- Closes one end of a 20 t rail cart's frame, backs two buffers and lets a stop button be reached.
- Datum: cart's middle, underside of the deck. The 20 mm deck is welded along the top.
- Side skirts, 155 mm deep, have their inner faces 985 mm to each side.
- Buffers: feet 125 mm across, M16 studs, 744 mm to each side and 120 mm down. Girder end plates lie flat behind them and take the thrust. 
- Stop button: 40 mm mushroom, 450 mm to the negative side and 75 mm down, on a 100 mm square plate welded behind.
- Also welded behind: brackets, 80 mm down, at −220 and +150 mm, and three 10 mm deck ribs at 0 and ±318 mm. A load's foot near the deck's end brings 51 kN through a rib; girders 1.2 m apart take it.
- Dusty halls; people walk past. 100 a year.

The girder end plates carry the buffers' thrust; this piece holds up the deck's end. At mid-span that is 51 kN × 1.2 m / 4 = 15.3 kN m. Plain 10 mm S235 plate, welded to its strip of deck, has about 80 cm³ and sees 190 MPa. It is laser cut, 1,970 mm long to fit between the side skirts, and 155 mm deep to line up with them.

That depth would leave the lowest 27.5 mm of each buffer's foot unsupported. Two round lobes of 67.5 mm radius therefore hang below the edge and back the whole foot with 5 mm to spare. 

A 70 mm hole leaves 15 mm of finger room around the mushroom. With its plate behind, the button sits 10 mm further back, which guards its base from knocks.

The lower edge and the button's hole are broken by 0.5 mm at 45°, as hands reach them. The top and ends stay square for welding.

The part in CadQuery (millimetres):

```python
"""Idle end skirt. x runs across the cart from its middle, y up from a level 550 below the deck's underside; the outer face is z = 0."""

import math
import cadquery as cq

GAUGE, FLANGE_PLAY = 1435, 7.5  # between the heads of 24 kg/m rails
TREAD_W = 90
FLANGE_T = 22
WHEEL_W = TREAD_W + FLANGE_T
WHEEL_Y = GAUGE / 2 - FLANGE_PLAY - FLANGE_T + WHEEL_W / 2
DECK_W = 2000
DECK_T = 20
DECK_TOP = 570
UNDER_DECK = DECK_TOP - DECK_T
PLATE = 10
SKIRT_FOOT, SKIRT_INSET = 395, 5
SKIRT_Y = DECK_W / 2 - SKIRT_INSET - PLATE  # inner face
PLATE_BREAK = 0.5
BUFFER_D = 125
BUFFER_Z = 430
M16_CLEAR = 17.5
CONDUIT_Y = -450
STOP_Y = CONDUIT_Y
STOP_Z = 475
STOP_RECESS = 70

recess = True
buffers = [(WHEEL_Y, BUFFER_Z), (-WHEEL_Y, BUFFER_Z)]

skirt = (
    cq.Workplane("XY")
    .moveTo(0, (SKIRT_FOOT + UNDER_DECK) / 2)
    .rect(2 * SKIRT_Y, UNDER_DECK - SKIRT_FOOT)
    .extrude(PLATE)
    .pushPoints(buffers)
    .circle(BUFFER_D / 2 + 5)  # backs the buffer's whole foot
    .extrude(PLATE)
    .pushPoints(buffers)
    .circle(M16_CLEAR / 2)
    .cutBlind(PLATE)
)
if recess:
    skirt = skirt.pushPoints([(STOP_Y, STOP_Z)]).circle(STOP_RECESS / 2).cutBlind(PLATE)  # guards the stop button

skirt = (
    skirt.faces("<Z or >Z")
    .edges()
    .filter(lambda edge: edge.Center().y < SKIRT_FOOT + 1)
    .chamfer(PLATE_BREAK)  # the top and the ends are welded
)
if recess:
    skirt = (
        skirt.edges("%CIRCLE")
        .filter(lambda edge: math.isclose(edge.radius(), STOP_RECESS / 2))
        .chamfer(PLATE_BREAK)
    )

result = skirt
```
